A small walking robot shifts a 384 g carriage sideways along a flat deck to keep its balance. This part is the fixed toothed track that the carriage's pinion climbs along. Five are needed a year.

Datum: deck top, at mid-length of its front edge.
- Pinion: 12 teeth, module 1, 20 degrees, profile shift +0.4, 11 mm wide. Its axis is 17.4 mm above the deck and its middle 15 mm behind the front edge.
- Pinion travel: 109 mm to one side and 105 mm to the other.
- Drive force: 33 N at most.
- A 3 mm pin travels under the pinion, pointing forward. Its axis is 5.5 mm above the deck and its tip 18 mm behind the front edge. The track must hold it within 0.1 mm up and down.
- The deck has 3.2 mm holes at -100.5, 0 and 100.5 mm, 14 mm behind the edge.
- Keep everything within 23 mm of the front edge.
- Mass: 30 g at most. Use is dry, indoors and without grease.

The pinion needs 2 x 109 = 218 mm of teeth if the track is symmetrical, so I take 70 pitches of module 1, or 219.9 mm. Acetal runs dry and cuts cleanly; the bar is sawn and then milled.

The section is 12 x 12 mm. That puts the rack's reference line 11 mm above the deck, where this shifted pinion wants it, and leaves 0.25 mm under the pinion's tips. The gaps are cut 0.25 mm wider than standard for backlash.

A groove 3.2 mm wide and 3.5 mm deep along the back takes the travelling pin with 0.1 mm above and below, so the pinion can't climb out of mesh.

With only its teeth and groove cut, the bar would weigh about 37 g. Two pockets from below, 88.5 x 5.5 x 7 mm, bring it to 27 g. They leave 1.5 mm walls at the front and beside the groove, and 2.75 mm under the tooth roots. Three M3 threads from below each end under a tooth, not under a gap.

CAD program (CadQuery, mm):

```python
"""Rack. A tooth gap lies half a pitch from each end.

The origin is on the deck's top, 15 mm behind the middle of its front edge; x runs along the track, y back and z up.
RACK_Y, RACK_SCREW_Y, DECK_Z and KEEPER_Z are places in the whole robot, where the deck's front edge is y = 4 and its top z = 93.
"""

from math import pi, radians, tan
import cadquery as cq

PITCH = {2: 0.4, 2.5: 0.45, 3: 0.5, 4: 0.7}
DECK_T = 8
DECK_Z = 85
DECK_TOP = DECK_Z + DECK_T
MODULE, PRESSURE_ANGLE, BACKLASH = 1, 20, 0.25
RACK_TEETH, RACK_W, RACK_H, RACK_Y = 70, 12, 12, 19
RACK_L = RACK_TEETH * pi * MODULE
RACK_SCREW_X, RACK_TAP = [teeth * pi * MODULE for teeth in (-32, 0, 32)], 7     # each under a tooth
RACK_SCREW_Y = 18
POCKET_W, POCKET_DEPTH, POCKET_WALL, POCKET_SHORT = 5.5, 7, 1.5, 6      # two pockets lighten the rack from below, and end so far short of its screws
KEEPER_D = 3
KEEPER_Z = 98.5
GROOVE_W, GROOVE_DEPTH = KEEPER_D + 0.2, 3.5


def tap_drill(d):
    return d - PITCH[d]


def drill_depth(d, thread):
    return thread + 3 * PITCH[d]


def tapped_hole(d, thread):
    """A blind thread that runs up from z = 0, with the tap drill's hole and point above it."""
    core, depth = tap_drill(d) / 2, drill_depth(d, thread)
    return (
        cq.Workplane("XZ")
        .polyline([(0, 0), (d / 2, 0), (d / 2, thread), (core, thread), (core, depth), (0, depth + core * tan(radians(31)))])
        .close()
        .revolve(360, (0, 0, 0), (0, 1, 0))
    )


def rack_pockets():
    pockets = cq.Workplane("XY")
    for start, stop in zip(RACK_SCREW_X, RACK_SCREW_X[1:]):
        pockets = (
            pockets.moveTo((start + stop) / 2, POCKET_WALL + (POCKET_W - RACK_W) / 2)
            .slot2D(stop - start - 2 * POCKET_SHORT, POCKET_W)
        )
    return pockets.extrude(POCKET_DEPTH)


slope, half = tan(radians(PRESSURE_ANGLE)), pi * MODULE / 4 + BACKLASH / 2
tip, root = half + MODULE * slope, half - 1.25 * MODULE * slope

profile = [(-RACK_L / 2, 0), (-RACK_L / 2, RACK_H)]
for tooth in range(RACK_TEETH):
    x = (tooth + 0.5) * pi * MODULE - RACK_L / 2
    profile += [(x - tip, RACK_H), (x - root, RACK_H - 2.25 * MODULE), (x + root, RACK_H - 2.25 * MODULE), (x + tip, RACK_H)]
profile += [(RACK_L / 2, RACK_H), (RACK_L / 2, 0)]

rack = cq.Workplane("XZ").polyline(profile).close().extrude(RACK_W / 2, both=True)
groove = cq.Workplane("XY").box(RACK_L + 2, 2 * GROOVE_DEPTH, GROOVE_W).translate((0, RACK_W / 2, KEEPER_Z - DECK_TOP))
rack = rack.cut(groove).cut(rack_pockets())
for x in RACK_SCREW_X:
    rack = rack.cut(tapped_hole(3, RACK_TAP).translate((x, RACK_SCREW_Y - RACK_Y, 0)))

result = rack
```
